A robotic mower drives nose first against a charging tongue. This piece holds its two sprung contacts. Datum: the middle of the flat nose wall it stands on, x sideways; mm.

- Two 3.5 screws from behind the wall, x ±29.5.
- A grommet for the leads sits in the wall at x -15, ⌀18; the leads, ring terminals and nuts need cover.
- Contacts: leaves 10 wide and 0.3 thick, seated 22 ahead of the wall, each on an M3 screw at x ±7. They run outward, rising at 22 degrees from x 11, and touch the tongue 7.1 above their seat.
- Each leaf must be held slightly bent back, for contact force from the start.
- The tongue, 70 x 20, must stop after about 3 mm of spring travel, and may push with 50 N.
- Room: 78 wide, 34 high.
- Rain; 20,000 a year.

The leaves are delicate and the mower is not, so the plastic must take the push. Ribs beside and between the leaves stand 3.8 mm above the seat. The leaves touch at 7.1, give 3.3 mm, and then the tongue lands on the ribs. The same ribs guide each leaf with 0.3 mm on either side.

Two small ears per leaf, 2.6 mm above the seat, overlap its edges by 1 mm, to hold it back, bent. They would only touch a leaf formed at 22 degrees, and give it no force. So the leaves' designer is asked to form them at 24 degrees: at the ears' outer edges, x 17.1, a free leaf then stands 2.8 mm above its seat. The ears press it back by about 0.2 mm, and it still meets the tongue within 0.2 mm of the same height. Windows in the face under the ears let the mould's core form them, so no slide is needed. With upright sides the core would rub along the mould's other half there, so the windows taper by 3.5 degrees, and are 0.3 mm wider on every side at the back of the face.

The rest is a box, 70 x 24 x 22 mm with a 2.4 mm wall, open toward the nose wall behind it. It covers grommet, terminals and nuts. Without a drain, rain that enters by the windows would stand about 4 mm deep in it. So its lower edge has a notch against the nose wall at x 0, and the floor of the box falls toward that wall. The notch is 8 mm wide and 4 mm deep, as a drop of water can close one of 2 mm. The screws would also take the box upside down, so whoever fits it must turn the notch down. Two bosses inside take the screws, so no mounting screw shows in front.

ASA, injection moulded, stands the weather and insulates the contacts from each other.

The part in CadQuery (millimetres):

```python
"""Contact holder. A box on the mower's nose wall, open toward it at z = 0; the contacts lie between ribs on its face, which are also the tongue's stops."""

import math
import cadquery as cq

DRAFT = 1.5
LEAST_DRAFT = 0.6
SHUT_OFF = 3.5  # where the mould's halves shut on each other
PILOT, CLEAR = {2.9: 2.2, 3.5: 2.65, 4.2: 3.15}, {2.9: 3.2, 3.5: 3.9, 4.2: 4.6, 3: 3.4, 4: 4.5}  # holes for screws of that size
HOLDER = (35, 12, 22)
HOLDER_WALL = 2.4
HOLDER_SCREW_X, CONTACT_X, CONTACT_T, CONTACT_W, CONTACT_STOP = 29.5, 7, 0.3, 10, 3.8  # the leaves give 3 mm before the tongue meets the stops
CONTACT_PATH = [9, (22, 2), 17.5, (-62, 1.6), 2]  # straights, and bends with their inside radius, as the ears hold a leaf that is formed at 24 degrees
CONTACT_EAR = (2.6, 2.5, 1)  # two ears hold each leaf back, bent: their height over the face, their length and their overlap
DRAIN = (8, 4)  # width and depth of the notch in the lower edge


def cone(height, angle=DRAFT):
    """How much a drafted face leans over that height."""
    return height * math.tan(math.radians(angle))


def peg(x, y, root, tip, d, angle=1.0):
    """An upright boss or core pin from height root to height tip, d across at its tip."""
    way, length = cq.Vector(0, 0, math.copysign(1, tip - root)), abs(tip - root)
    return cq.Workplane(obj=cq.Solid.makeCone(d / 2 + cone(length, angle), d / 2, length, cq.Vector(x, y, root), way))


def pilot(x, y, mouth, floor, screw):
    """The cored hole for a thread-forming screw."""
    return peg(x, y, mouth, floor, PILOT[screw] - cone(abs(floor - mouth), LEAST_DRAFT), LEAST_DRAFT)


def slab(x0, x1, y0, y1, radius, *levels):
    """A drafted prism on an oblong with round corners. Each level is a height and how far the outline stands out there."""
    sections = []
    for z, out in levels:
        section = cq.Sketch().rect(x1 - x0 + 2 * out, y1 - y0 + 2 * out)
        if radius:
            section = section.vertices().fillet(radius + out)
        sections.append(section.moved(cq.Location(cq.Vector((x0 + x1) / 2, (y0 + y1) / 2, z))))
    return cq.Workplane("XY").placeSketch(*sections).loft(ruled=True)


def rib(x0, x1, y0, y1, root, tip, angle=0.6):
    """An upright rib on an oblong of the plan, which is its size at its tip."""
    return slab(x0, x1, y0, y1, 0, (root, cone(abs(tip - root), angle)), (tip, 0))


def contact_ears(low, high, out, taper=0):
    """Blocks at the places of the four ears, between those heights over the holder's face, and that far out from the leaves' edges. They widen downward by the taper, in degrees."""
    (root, (angle, radius), *_), (rise, length, overlap) = CONTACT_PATH, CONTACT_EAR
    end = CONTACT_X - CONTACT_W / 2 + root + cone(radius, angle / 2) + cone(rise - CONTACT_T, 90 - angle)
    ear = slab(end - length, end, CONTACT_W / 2 - overlap, CONTACT_W / 2 + out, 0, (HOLDER[2] + low, cone(high - low, taper)), (HOLDER[2] + high, 0))
    return ear.mirror("XZ", union=True).mirror("YZ", union=True)


half, high, deep = HOLDER
box = (-half, half, -high, high)
rib_y = CONTACT_W / 2 + 1.1

boss = peg(HOLDER_SCREW_X, 0, deep - 1, 0, 6.6, 0.6)
boss_rib = rib(HOLDER_SCREW_X, half - 1.8, -2.2, 2.2, deep - 2.2, 0.5)
contact_rib = rib(CONTACT_X - 4, half - 4, rib_y - 0.8, rib_y + 0.8, deep - 0.5, deep + CONTACT_STOP)
contact_screws = (
    cq.Workplane("XY", origin=(0, 0, deep - HOLDER_WALL))
    .pushPoints([(-CONTACT_X, 0), (CONTACT_X, 0)])
    .circle(CLEAR[3] / 2)
    .extrude(4)
)

holder = (
    slab(*box, 5, (0, 0), (deep - 2, -0.6), (deep, -2))
    .cut(slab(*box, 5, (-1, -HOLDER_WALL), (deep - HOLDER_WALL, -HOLDER_WALL - 0.7)))
    .union(rib(-0.8, 0.8, -CONTACT_W / 2, CONTACT_W / 2, deep - 0.5, deep + CONTACT_STOP))
    .union(boss.mirror("YZ", union=True))
    .union(boss_rib.mirror("YZ", union=True))
    .union(contact_rib.mirror("XZ", union=True).mirror("YZ", union=True))
    .cut(pilot(HOLDER_SCREW_X, 0, 0, deep - HOLDER_WALL, 3.5).mirror("YZ", union=True))
    .cut(contact_screws)
    .union(contact_ears(CONTACT_EAR[0], CONTACT_STOP, 1))
    .cut(contact_ears(-HOLDER_WALL, CONTACT_EAR[0], 0.5, SHUT_OFF))  # windows through which the core forms the ears
    .cut(slab(-DRAIN[0] / 2, DRAIN[0] / 2, -high - 1, HOLDER_WALL + 1 - high, 0, (-1, cone(DRAIN[1] + 1, SHUT_OFF)), (DRAIN[1], 0)))  # drain
)

result = holder
```
